Two equal pistons face each other in a 120 mm bore and turn a pinion between them. Sizes are in mm from the pinion's axis, valve shut, x outwards.

- Pinion: pitch radius 25, module 2.5, 20 degrees, 54 wide; 6.4 kN if jammed.
- Travel: 39.3 outwards, plus 2.2 beyond each end.
- The other piston's head starts at x = -52 and moves oppositely.
- Air: 8 bar on the inner side.
- Springs seat at x = 62: one 82 outside, one 45 inside; up to 4.2 kN.
- End cap: starts at x = 112, bore 105.
- O-ring 113.5 x 3.5; guide ring 5.6 wide, 1.5 thick.
- Acetal pad, 34 x 14, centred at x = -24, backs the rack against the bore.
- An M8 rod screws in from outside.
- 1,600 a year.

Head and rack are one piece, so no joint carries the tooth load. At 1,600 a year a steel mould pays, and gravity cast A356 can be heat treated. One tooth alone would see about 6,400 / (54 × 2.5 × 0.48) = 99 MPa.

The rack arm is a T: a 54 mm face for the teeth and a 20 mm web behind, with a pocket for the pad. It ends at x = -47.1. That is 4.9 mm short of the other head, and 0.5 mm is left when both pistons overrun.

The head carries the O-ring, squeezed by 11% so that it slides easily, and the guide ring. Beyond it a 100 mm skirt surrounds the outer spring and enters the cap's mouth. A 43 mm spigot centres the inner spring. The M8 hole is in this spigot and stops 4.3 mm short of the air side, so it can't leak.

The teeth are greased against wear.

CAD program (CadQuery, mm):

```python
"""Piston."""

from math import pi, radians, tan
import cadquery as cq

SLIDING_ROOM = 3.1
GROOVE_W = 4.8
BORE_R, LAND_R = 60, 59.8
MODULE, TEETH, FACE_W, BACKLASH, PRESSURE_ANGLE = 2.5, 20, 54, 0.1, 20
PITCH_R, PITCH = MODULE * TEETH / 2, MODULE * pi
HEAD_X, HEAD_END, SKIRT_END, SKIRT_R, SPRING_X, WELL_R = 52, 70, 86, 50, 62, 43
PISTON_SEAL_X, GUIDE_X, GUIDE_W, GUIDE_T = 57.4, 62.1, 5.6, 1.5
RACK_GAPS, RACK_BACK, WEB_BACK, WEB_W = [k * PITCH for k in range(-6, 3)], 35.5, 57.5, 20
SHOE_X = -24
SHOE_L = 34
SHOE_W = 14
SHOE_R = 3.5
SHOE_Y = 56
SPIGOT_R, SPIGOT_H, PULL_DEEP = 21.5, 10, 12  # centres the inner spring; tapped for a retracting rod
ALONG_X = cq.Plane(origin=(0, 0, 0), xDir=(0, 1, 0), normal=(0, 0, -1))  # sketch x is the radius, sketch y runs along X


def section(points):
    """Half section of a round piece from (radius, height) points; a third number rounds that corner."""
    half = cq.Sketch().polygon([p[:2] for p in [*points, points[0]]])
    for p in points:
        if len(p) > 2:
            corner = cq.selectors.NearestToPointSelector((p[0], p[1], 0))
            half = half.reset().vertices(corner).fillet(p[2])
    return half.reset()


def turned(points):
    return cq.Workplane(ALONG_X).placeSketch(section(points)).revolve(360, (0, 0, 0), (0, 1, 0))


def groove(floor, top, start, width):
    return [(floor, start), (top, start), (top, start + width), (floor, start + width)]


def drilled(x, d, depth, tap, tap_depth):
    """A blind hole from x towards -X, with the drill's point and a thread at its major diameter."""
    return turned([(0, x), (tap / 2, x), (tap / 2, x - tap_depth), (d / 2, x - tap_depth),
                   (d / 2, x - depth), (0, x - depth - d / 2 * tan(radians(20)))])


PULL_TAP = (6.8, 14.5, 8, PULL_DEEP)
PISTON_RIM = [(LAND_R - 0.45, HEAD_X), (LAND_R, HEAD_X + 1.5), (LAND_R, HEAD_END), (SKIRT_R, HEAD_END), (SKIRT_R, SKIRT_END)]
PISTON_WELL = [(WELL_R + 1.2, SKIRT_END), (WELL_R, SPRING_X, 1.5), (SPIGOT_R, SPRING_X, 1), (SPIGOT_R - 1, SPRING_X + SPIGOT_H, 2), (0, SPRING_X + SPIGOT_H)]
GUIDE_R = BORE_R - GUIDE_T - 0.05
PISTON_GROOVES = [groove(BORE_R - SLIDING_ROOM, BORE_R, PISTON_SEAL_X - GROOVE_W / 2, GROOVE_W), groove(GUIDE_R, BORE_R, GUIDE_X - 0.1, GUIDE_W + 0.2)]
RACK_END, RACK_FACE_END, RACK_TIP = RACK_GAPS[0], RACK_GAPS[-1] + PITCH, PITCH_R - MODULE


def tee(g):
    """Section of the arm, grown by g all round."""
    face, back, half, web = 1.2 - RACK_TIP, -WEB_BACK - 1.2, FACE_W / 2, WEB_W / 2
    points = [(face + g, half + g), (-RACK_BACK - g, half + g), (-RACK_BACK - g, web + g), (back - g, web + g), (back - g, -web - g),
              (-RACK_BACK - g, -web - g), (-RACK_BACK - g, -half - g), (face + g, -half - g)]
    return cq.Sketch().polygon([*points, points[0]]).vertices("<<X[1]").fillet(3).reset()


def piston_arm():
    """The T-section arm as cast, drafted towards its tip; its face and back are machined."""
    length = HEAD_X + 2 - RACK_END
    return (
        cq.Workplane("YZ", origin=(RACK_END, 0, 0))
        .placeSketch(tee(0), tee(1.6).moved(cq.Location(cq.Vector(0, 0, length))))
        .loft(ruled=True)
    )


slope, root = tan(radians(PRESSURE_ANGLE)), 1.25 * MODULE
gap = (PITCH / 2 + BACKLASH) / 2

piston = piston_arm()
piston = piston.cut(
    cq.Workplane("XY", origin=(0, -WEB_BACK - 2.5, 0)).box(3 * HEAD_X, 5, 2 * FACE_W)
)
piston = piston.cut(
    cq.Workplane("XY", origin=(RACK_FACE_END - 1.5 * HEAD_X, -RACK_TIP + 2.5, 0)).box(3 * HEAD_X, 5, 2 * FACE_W)
)
piston = piston.union(turned([(0, HEAD_X), *PISTON_RIM, *PISTON_WELL]))
for g in PISTON_GROOVES:
    piston = piston.cut(turned(g))

rack_gaps = (
    cq.Sketch()
    .push([(x, -PITCH_R) for x in RACK_GAPS])
    .polygon([(slope * root - gap, -root), (gap - slope * root, -root), (gap + slope * root, root),
              (-gap - slope * root, root), (slope * root - gap, -root)])
    .reset()
)
piston = piston.cut(cq.Workplane("XY").placeSketch(rack_gaps).extrude(FACE_W, both=True))

shoe_pocket = (
    cq.Workplane("XZ", origin=(SHOE_X, -SHOE_Y, 0))
    .rect(SHOE_L + 0.2, SHOE_W + 0.2)
    .extrude(5)
    .edges("|Y")
    .fillet(SHOE_R)
)
piston = piston.cut(shoe_pocket)
piston = piston.cut(drilled(SPRING_X + SPIGOT_H, *PULL_TAP))

result = piston
```
